- Collects torque from three planets and turns an air motor's output shaft: 345 N m at most, 185 rpm, reversing.
- z = 0 is the rear side of the planet sets. Each set is 30.2 mm long with play: a 32 mm gear between 24 mm washers, on a 10 × 45 mm hardened pin at radius 25.5. Each pin carries 4.5 kN and must not tilt.
- Shaft spline: module 0.5, 63 teeth, z = 33.7 to 44.3. A 32.8 mm washer, 3 mm thick, lies behind it.
- Bearing inner ring, 40.3 mm outside, at z = 44.5. The housing lip around the hub has a 56 mm bore.
- From behind enter a 23 mm sun and a 30 mm hub. A thrust washer, 64.4 mm bore and 2.66 mm thick, needs centring.
- Room: 78 mm diameter, z = −5.8 to 41 outside the hub.
- 300 a year.

Pins held at one end would bend under 4.5 kN and tilt the gears. I make a cage in one piece, with a 10 mm disc in front, a 5 mm cheek behind and solid posts between three windows. Each pin's two holes are reamed in line.

The pins press into the disc at 9.97 mm and slide through the cheek at 10.03 mm, so they are forced over a short length only.

Windows 37 mm wide admit the 32 mm planets sideways. Their 5 mm corner radii ease the stress and still clear the gears.

The cage is cut from pre-hardened 42CrMo4 bar, which avoids distortion after reaming. A 33 mm bore passes the sun, the hub and the washer, and leaves 4 mm of wall beside each pin. The fine spline is broached through the disc and a 40 mm hub that meets the bearing ring. A 64 mm boss on the cheek centres the thrust washer.

The part in CadQuery (millimetres):

```python
"""Output carrier."""

from math import acos, cos, degrees, pi, radians, sin, tan
import cadquery as cq

KEY_ANGLE = 5
EDGE = 0.3
MODULE = 1
PRESSURE_ANGLE = 20
SUN_TEETH = 21
PLANET_TEETH = 30
PLANET_COUNT = 3
SPLINE_PLAY = 0.03
SECOND_FACE = 28
PIN_TIGHT = 9.97
PIN_FREE = 10.03
WASHER_T = 1
SIDE_PLAY = 0.1
CARRIER_D = 75
SECOND_DISC_T = 10
WINDOW_W, WINDOW_ROUND, WINDOW_FLOOR_R = 37, 5, 7.5  # the planets' rooms
CHEEK_T, CHEEK_BOSS_D, CHEEK_BOSS_H = 5, 64, 2.26  # the boss keeps its thrust washer centred at the widest end play
SECOND_HUB_D = 40
SECOND_HUB_H = 4.3
OUTPUT_SPLINE = (0.5, 63)  # fine teeth just clear of the journal leave the carrier a 4 mm wall at its pins; 55 MPa on the flanks at the highest torque
END_RECESS_D = 33
END_RECESS = 3.5


def polar(r, angle):
    return r * cos(radians(angle)), r * sin(radians(angle))


def spline_bore(module, count):
    """An internal spline's teeth are short, to clear the root fillets of the hobbed ones."""
    return round(module * (count - 1.2), 1)


def window_h(face):
    return face + 2 * (WASHER_T + SIDE_PLAY)


SECOND_DISC_TOP = window_h(SECOND_FACE) + SECOND_DISC_T
SECOND_CARRIER_L = SECOND_DISC_TOP + SECOND_HUB_H
ORBIT_R = MODULE * (SUN_TEETH + PLANET_TEETH) / 2
PLANET_ANGLES = [k * 360 / PLANET_COUNT for k in range(PLANET_COUNT)]
PINS_AT = [polar(ORBIT_R, angle) for angle in PLANET_ANGLES]

SECOND_CARRIER_SECTION = [
    (0, window_h(SECOND_FACE) + END_RECESS),
    (END_RECESS_D / 2, window_h(SECOND_FACE) + END_RECESS),
    (END_RECESS_D / 2, EDGE - CHEEK_T),
    (END_RECESS_D / 2 + EDGE, -CHEEK_T),
    (CHEEK_BOSS_D / 2, -CHEEK_T),
    (CHEEK_BOSS_D / 2, CHEEK_BOSS_H - CHEEK_T),
    (CARRIER_D / 2 - EDGE, CHEEK_BOSS_H - CHEEK_T),
    (CARRIER_D / 2, CHEEK_BOSS_H - CHEEK_T + EDGE),
    (CARRIER_D / 2, SECOND_DISC_TOP - 1),
    (CARRIER_D / 2 - 1, SECOND_DISC_TOP),
    (SECOND_HUB_D / 2, SECOND_DISC_TOP),
    (SECOND_HUB_D / 2, SECOND_CARRIER_L - 1),
    (SECOND_HUB_D / 2 - 1, SECOND_CARRIER_L),
    (0, SECOND_CARRIER_L),
]


def teeth(module, count, play, bore):
    """Involute teeth, one of them on +x: the opening of an internal spline whose tips stand on the bore's diameter."""
    pitch_r, pressure = module * count / 2, radians(PRESSURE_ANGLE)
    base_r, low, high = pitch_r * cos(pressure), bore / 2, pitch_r + module
    crest = high + module / 4
    thickness = pi * module / 2 + play

    def half_angle(r):
        roll = acos(base_r / r)
        return degrees(thickness / 2 / pitch_r + tan(pressure) - pressure - tan(roll) + roll)

    radii = [low + (high - low) * share for share in (0, 0.12, 0.35, 0.65, 1)]
    step, foot = 360 / count, half_angle(low)
    outline = cq.Workplane("XY").moveTo(*polar(low, -foot))
    for k in range(count):
        middle = k * step
        outline = (
            outline
            .spline([polar(r, middle - half_angle(r)) for r in radii[1:]], includeCurrent=True)
            .threePointArc(polar(crest, middle), polar(high, middle + half_angle(high)))
            .spline([polar(r, middle + half_angle(r)) for r in radii[-2::-1]], includeCurrent=True)
            .threePointArc(polar(low, middle + step / 2), polar(low, middle + step - foot))
        )
    return outline.close()


def shaft_socket(length):
    outline = teeth(*OUTPUT_SPLINE, SPLINE_PLAY, spline_bore(*OUTPUT_SPLINE))
    return outline.extrude(length).rotate((0, 0, 0), (0, 0, 1), KEY_ANGLE)


cage = cq.Workplane("XZ").polyline(SECOND_CARRIER_SECTION).close().revolve(360, (0, 0), (0, 1))

window = (
    cq.Workplane("YZ", origin=(WINDOW_FLOOR_R, 0, window_h(SECOND_FACE) / 2))
    .rect(WINDOW_W, window_h(SECOND_FACE))
    .extrude(CARRIER_D / 2)
    .edges("|X")
    .fillet(WINDOW_ROUND)
)
for angle in PLANET_ANGLES:
    cage = cage.cut(window.rotate((0, 0, 0), (0, 0, 1), angle))

cage = cage.cut(shaft_socket(SECOND_CARRIER_L))

result = (
    cage
    .faces(">Z").workplane(origin=(0, 0, 0))
    .pushPoints(PINS_AT)
    .hole(PIN_TIGHT)
    .faces("<Z").workplane(origin=(0, 0, 0))
    .pushPoints(PINS_AT)
    .cskHole(PIN_FREE, PIN_FREE + 2 * EDGE, 90, depth=CHEEK_T + WASHER_T)
)
```
